- One on each side wall of a swimming robot's box. It carries three fin drives and the fin's root frame.
- Datum: the wall's front edge, 20 below its top. Sizes are aft, up, and out from the wall.
- Wall threads: M4 at 87, 167 and 247 aft, ±15 up.
- Drive feet lie 6 out from the wall, with M4 threads at 66, 146 and 226 aft, ±8 up. The feet are 28 high.
- Cable glands with 14 mm heads seal on the wall itself at 112, 192 and 272 aft.
- The root frame rests 3 above the datum and is held by vertical M4 screws, 16.5 out, at 36, 127 and 294 aft. Its slots there are 10.6 wide and end 25 out.
- Room against the wall: 23 to 301 aft, 43 high.
- Each drive can stall at 4.9 N m about a fore-and-aft axis.
- Chlorinated water. Ten a year.

With all three drives stalled the plate takes 14.7 N m. Across screws 30 mm apart in height that is 14,700 / 30 / 3 = 163 N a screw, which six M4 screws share out along a plastic wall.

The lugs stand 16 mm out of the plate. Milling them from the same 6061 bar avoids three bolted joints that would have to be lined up, and ten plates a year don't justify a casting.

The plate is 276 × 42 × 6 mm. Screws into the wall are countersunk from outside, and those into the drive feet from behind, so both faces stay flat. Holes of 16 mm let the gland heads reach the wall.

Each lug is 10 × 6 mm with an M4 thread through it, leaving 3 mm of metal on either side. Everything is symmetrical about mid-height, so the same plate, turned over, serves the other side. Anodising protects it in pool water.

The model, in FreeCAD:

```python
"""Side plate. Carries three drives and the fin frame; x = 0 lies on the box.

y runs aft from the robot's nose: the wall's front edge, the datum, lies at y = 82, z = 0.
"""

import FreeCAD as App
import Part
from FreeCAD import Vector

HULL_X = 92  # half the width of head, box, cover and caudal fin
RAY_Y = (140, 220, 300)
PLATE_T, PLATE_H, PLATE_Y = 6, 42, (106, 382)
FOOT_HOLES = [(8, -8), (8, 8)]  # y, z
PLATE_SCREW_Y, PLATE_SCREW_Z = 29, 15
GLAND_Y = 54
GLAND_HOLE = 16
LUGS_Y = (118, 209, 376)
LUG_W = 10
LUG_T = 6
LUG_L = 16
LUG_SCREW_X = 108.5
CLEAR = {3: 3.4, 4: 4.5, 8: 8.2}  # clearance holes
SINK_D, SINK_DEPTH = 9, 2.25  # countersink for ISO 10642 M4
UP = Vector(0, 0, 1)


def rounded_block(x, y, length, width, height, radius):
    """A block from x along +x, centred on y and z = 0, with its four long edges rounded."""
    block = Part.makeBox(length, width, height, Vector(x, y - width / 2, -height / 2))
    edges = [e for e in block.Edges if abs(e.CenterOfMass.x - (x + length / 2)) < 0.01]
    return block.makeFillet(radius, edges)


def bore(places, d, depth):
    """A round hole that runs in from each place: its mouth and the way out of the face."""
    return [Part.makeCylinder(d / 2, depth, point, -out) for point, out in places]


def countersinks(places):
    """Through a drive plate, for ISO 10642 M4."""
    sinks = [Part.makeCone(SINK_D / 2, CLEAR[4] / 2, SINK_DEPTH, point, -out) for point, out in places]
    return bore(places, CLEAR[4], PLATE_T) + sinks


plate = rounded_block(0, sum(PLATE_Y) / 2, PLATE_T, PLATE_Y[1] - PLATE_Y[0], PLATE_H, 5)
lugs = [rounded_block(PLATE_T, y, LUG_L, LUG_W, LUG_T, 1) for y in LUGS_Y]
plate = plate.fuse(lugs).removeSplitter()

front, back = Vector(1, 0, 0), Vector(-1, 0, 0)
holes = bore([(Vector(PLATE_T, y + GLAND_Y, 0), front) for y in RAY_Y], GLAND_HOLE, PLATE_T)
holes += countersinks([(Vector(PLATE_T, y + PLATE_SCREW_Y, k * PLATE_SCREW_Z), front) for y in RAY_Y for k in (-1, 1)])
holes += countersinks([(Vector(0, y + dy, z), back) for y in RAY_Y for dy, z in FOOT_HOLES])
holes += bore([(Vector(LUG_SCREW_X - HULL_X, y, LUG_T / 2), UP) for y in LUGS_Y], 4, LUG_T)  # M4

result = plate.cut(holes)
Part.show(result)
```
